One side of a robot's tilting wrist carries a belt drive from the bend axis to a parallel shaft 80 mm ahead. Depths are from the wrist body's side face, outward positive.

- Bend axis: 50 mm trunnion with a 50 × 65 × 7 bearing at 1 to 8 mm. It centres the body but must be free to slide.
- Shaft: 10 mm, in two 10 × 26 × 8 bearings, at -16 to -8 mm (held) and 0 to 8 mm (sliding, on a 1 mm spring washer). A 14 × 22 × 4 seal between them, on a 14 mm spacer, keeps grease inside the body.
- Body: 36 mm bore round that shaft; M6 threads 82 and 99 mm ahead, 34 mm to each side.
- Pulleys: 42 mm diameter; shaft ends reach 37 mm.
- Idler: 26 mm diameter, shifts by 1.5 mm; M4 screw 41.5 mm ahead, 19.7 mm up; seat at 9.5 mm.
- Zero pin: 6 mm. With the cover off and the joint at zero, it passes through from outside into the forearm's end, 35.4 mm ahead of the bend axis and 35.4 mm below it.
- Belt pull: 250 N.
- Removable cover over the belt; 600 a year.

The shape is a thick plate with a pocket on one side and a boss on the other, and it hangs at the end of the arm. Sand-cast A356 gives it light and near to form. Only the seats, faces and holes are machined.

It is 38 mm deep, so the shaft ends stay 1 mm under the cover, which five M4 screws hold. The belt's pocket is cast with 2° of draft. A 32 mm recess is milled for the idler, whose bearing sweeps 29 mm.

A 36 mm spigot, 16 mm long, centres the cheek in the body and holds the inner shaft bearing, pressed in by 0.01 mm. The outer bearing has 0.01 mm of play, so the spring washer can push it. The 65 mm seat is bored likewise and is 8.5 mm deep, which leaves the ring 0.5 mm from the floor. The four M6 heads are sunk 8 mm, clear of the cover.

The model, in CadQuery:

```python
"""Wrist cheek. x runs ahead from the bend axis and z up; outward is -y, and the body's side face lies on y = -46."""

import math
import cadquery as cq

STOCK = 3
LEAD = 0.5
NIP = 0.01
SLIDE = 0.01
PITCH = {4: 0.7}
CLEARANCE = {6: 6.6}
BEARINGS = {"6810": (50, 65, 7)}


def polar(r, angle, centre=(0, 0)):
    return centre[0] + r * math.cos(math.radians(angle)), centre[1] + r * math.sin(math.radians(angle))


def grid(us, vs):
    return [(u, v) for u in us for v in vs]


CHEEK_IN, CHEEK_OUT, CROSS_X, SPIGOT_D = -46, -84, 80, 36
CHEEK_BOLTS = grid((82, 99), (-34, 34))
CHEEK_COVER_SCREWS = [(-35, 0), *grid((8, 62), (-35, 35))]
IDLER_AT, IDLER_THROW, IDLER_SEAT = (CROSS_X / 2, 19.7), 1.5, -55.5  # two bearings on an eccentric press on the back of the wrist belt
IDLER_SCREW = (IDLER_AT[0] + IDLER_THROW, IDLER_AT[1])
CROSS_BEARINGS = (-30, CHEEK_IN)  # y of the inner faces of a cross shaft's bearings
SEALS = {"Cross seal": (14, 22, 4)}
WAVE_WASHER = (25.5, 20, 1)
BEND_ZERO = polar(50, -45)


def bore(d, mouth, floor, x=0, lead=0):
    """The tool for a bore along y. A fit has a lead-in."""
    inward = math.copysign(lead, floor - mouth)
    profile = [(0, floor), (d / 2, floor), (d / 2, mouth + inward)]
    if lead:
        profile.append((d / 2 + lead, mouth))
    profile.append((0, mouth))
    return cq.Workplane("XY", origin=(x, 0, 0)).polyline(profile).close().revolve(360, (0, 0), (0, 1))


# the drafted body, with its side face milled flat
body_outline = cq.Sketch().rect(154, 88).vertices("<X").fillet(43).reset().vertices(">X").fillet(14).reset()
cheek = (
    cq.Workplane("XZ", origin=(33, CHEEK_IN + 2, 0))
    .placeSketch(body_outline)
    .extrude(CHEEK_IN + 2 - CHEEK_OUT, taper=1)
)
cheek = cheek.cut(cq.Workplane("XZ", origin=(33, CHEEK_IN, 0)).rect(170, 100).extrude(-STOCK))

# the belt's room
room_outline = cq.Sketch().rect(50, CROSS_X + 50).vertices().fillet(24).reset()
room = (
    cq.Workplane("ZX", origin=(CROSS_X / 2, CHEEK_OUT - 2, 0))
    .placeSketch(room_outline)
    .extrude(-56 - (CHEEK_OUT - 2), taper=2)
    .faces(">Y")
    .edges()
    .fillet(1.5)
)
cheek = cheek.cut(room)

# spigot
spigot = (
    cq.Workplane("ZX", origin=(CROSS_X, CHEEK_IN, 0))
    .circle((SPIGOT_D - 0.02) / 2)
    .extrude(CROSS_BEARINGS[0] - CHEEK_IN)
    .faces(">Y")
    .edges()
    .chamfer(LEAD)
)
cheek = cheek.union(spigot)

# holes from the outer face; a blind tapped hole is drilled two pitches deeper
cheek = (
    cheek.copyWorkplane(cq.Workplane("XZ", origin=(0, CHEEK_OUT, 0)))
    .pushPoints(CHEEK_BOLTS)
    .cboreHole(CLEARANCE[6], 11, 8)
    .pushPoints(CHEEK_COVER_SCREWS)
    .hole(4, 11)
    .pushPoints(CHEEK_COVER_SCREWS)
    .hole(3.3, 11 + 2 * PITCH[4])
    .pushPoints([IDLER_SCREW])
    .cboreHole(4, 32, IDLER_SEAT - CHEEK_OUT)
    .pushPoints([BEND_ZERO])
    .hole(6)
)

# bores
cheek = (
    cheek.cut(bore(26 + SLIDE, -56, CROSS_BEARINGS[1] + WAVE_WASHER[2], CROSS_X, LEAD))
    .cut(bore(BEARINGS["6810"][1] + SLIDE, CHEEK_IN, CHEEK_IN - 8.5, lead=LEAD))  # the ring floats, clear of the floor
    .cut(bore(59, CHEEK_IN - 8.5, -58))
    .cut(bore(26 - NIP, CROSS_BEARINGS[0], CROSS_BEARINGS[0] - 8, CROSS_X, LEAD))
    .cut(bore(SEALS["Cross seal"][1], CROSS_BEARINGS[0] - 8, CROSS_BEARINGS[0] - 16, CROSS_X))
)

result = cheek
```
